This is the inboard length of a drone wing's main spar, and it also plugs the wing into the fuselage. Stations run outward from the aircraft's centre line. The fuselage has a socket of 55.4 mm bore with its mouth at 642 mm; the other wing's spar fills the far half, so stay outside 20 mm. An 8 mm lock pin enters from the front at 146 mm. The root rib grips the spar from 643 to 673 mm and two pylons grip it at 1,035 and 1,075 mm; 4 mm pins from the front locate them at 661, 1,035 and 1,075 mm. A thinner spar, centred by rings made to suit, takes over at 1,700 mm. In the worst gust, lift puts 1,540 N·m on the spar at the socket's mouth. Every gram counts, the wing comes off often, and 120 are needed a year.

The socket fixes the outside at 55 mm, with 0.4 mm of play for sliding. That leaves wall and alloy. With a 2.4 mm wall the section modulus is 5,000 mm³, so 1,540 N·m gives 308 MPa. 7075-T6 yields near 500 MPa and holds it; 6061-T6, near 275 MPa, would not.

The tube runs from 120 to 1,700 mm. That puts 522 mm in the socket, so the bending moment alone gives a pair of forces of about 3 kN, one at each end of the engagement; the lift adds to the outer one.

All four holes are drilled from the front, at mid-height, where bending from lift is close to zero. The lock hole is 8.5 mm, so the pin drops in by hand; the three pin holes are 4.05 mm. Drawn tube needs only sawing and a drilling jig.

The model, in CadQuery:

```python
"""Inner spar."""

import cadquery as cq

DOWEL_HOLE = 4.05
PLUNGER_D = 8
JOINT_Y = 632
NACELLE_T = 20
ROOT_Y = JOINT_Y + NACELLE_T / 2 + 1
INNER_SPAR = (55, 2.4, 120, 1700)
WING_LOCK_Y = 146
LOCK_HOLE = PLUNGER_D + 0.5
ROOT_RIB_T = 6
ROOT_HUB_L = 30
ROOT_DOWEL_Y = ROOT_Y + (ROOT_RIB_T + ROOT_HUB_L) / 2
BOOM_Y = 1055
CLAMP_HOLE_Y = 20
SIDES = (-1, 1)


def tube(diameter, wall, start, end, holes=()):
    """Along z, from start to end. holes: z and diameter, through the wall at -x."""
    piece = (
        cq.Workplane("XY", origin=(0, 0, start))
        .circle(diameter / 2)
        .circle(diameter / 2 - wall)
        .extrude(end - start)
    )
    for z, bore in holes:
        piece = piece.cut(
            cq.Workplane("YZ", origin=(0, 0, z)).circle(bore / 2).extrude(-diameter)
        )
    return piece


PYLONS_Y = [BOOM_Y + k * CLAMP_HOLE_Y for k in SIDES]
SPAR_HOLES = [(WING_LOCK_Y, LOCK_HOLE), *((y, DOWEL_HOLE) for y in (ROOT_DOWEL_Y, *PYLONS_Y))]

result = tube(*INNER_SPAR, SPAR_HOLES)
```
